Two small ball bearings sit in a shouldered bore and take the thrust of a positioning screw. This part clamps their outer rings. Datum: the wall face round the bore, on the screw's axis, outward positive.

- Bore 11 mm. The bearings' rear face lies 3.5 mm inside the wall, or up to 4 mm with a narrow pair.
- Outer rings may be touched only outside 9 mm diameter.
- Wall threads: two M2.5, 16 mm apart, level with the axis.
- An 8 mm nut turns on the shaft from 1 to 5 mm outside the wall. It is fitted first.
- A 13 mm coupling turns from 5.5 mm outward.
- The surrounding trough leaves 7.5 mm below the axis, 7.2 above and 13 to each side.
- Clamping force about 1.4 kN, against 270 N of thrust.
- Made 450 times a year.

The clamp must press on the rings and never on the wall, even with the narrowest pair. Its spigot is therefore 4.1 mm long. The flange stands 0.6 mm off the wall with a full-width pair and still 0.1 mm off with a narrow one.

A 9 mm bore passes over the 8 mm nut with 0.5 mm all round. The flange is 21 mm across for the screws, but a full disc would foul the trough, so two flats bring it to 13 mm high.

The flange is 1.8 mm thick. With the gap and a 2.5 mm screw head it ends 4.9 mm out, short of the coupling. Each screw pulls 700 N at 2.5 mm from the spigot: 700 × 2.5 × 6 / (13 × 1.8²) = 250 MPa. Tempered 42CrMo4 carries that. It is turned from bar, then flatted and drilled, and blackened.

The model, in OpenSCAD:

```openscad
// Bearing retainer. z = 0 is the flange's outer face, 2.4 mm outside the wall with a full-width pair; z runs inward, toward the bearings.

$fn = 96;

CLEAR = 2.9;  // M2.5
EDGE = 0.3;
BEARING_D = 11;
SHOULDER_D = 9;
RETAINER_D = 21;
RETAINER_FLATS = 13;
RETAINER_T = 1.8;
RETAINER_SPIGOT = 4.1;  // the spigot bears before the flange, on the narrowest pair too
RETAINER_PITCH = 16;
SLIP = 0.04;  // off the spigot's radius, so that it slips into the bore
eps = 0.01;

module flange() {
    linear_extrude(RETAINER_T)
        difference() {
            intersection() {
                circle(d = RETAINER_D);
                square([RETAINER_D + 2 * eps, RETAINER_FLATS], center = true);
            }
            for (x = [-1, 1] * RETAINER_PITCH / 2)
                translate([x, 0])
                    circle(d = CLEAR);
        }
}

module spigot() {
    r = BEARING_D / 2 - SLIP;
    h = RETAINER_T + RETAINER_SPIGOT;
    rotate_extrude()
        polygon([[0, 0], [r, 0], [r, h - EDGE], [r - EDGE, h], [0, h]]);
}

difference() {
    union() {
        flange();
        spigot();
    }
    translate([0, 0, -eps])
        cylinder(d = SHOULDER_D, h = RETAINER_T + RETAINER_SPIGOT + 2 * eps);
}
```
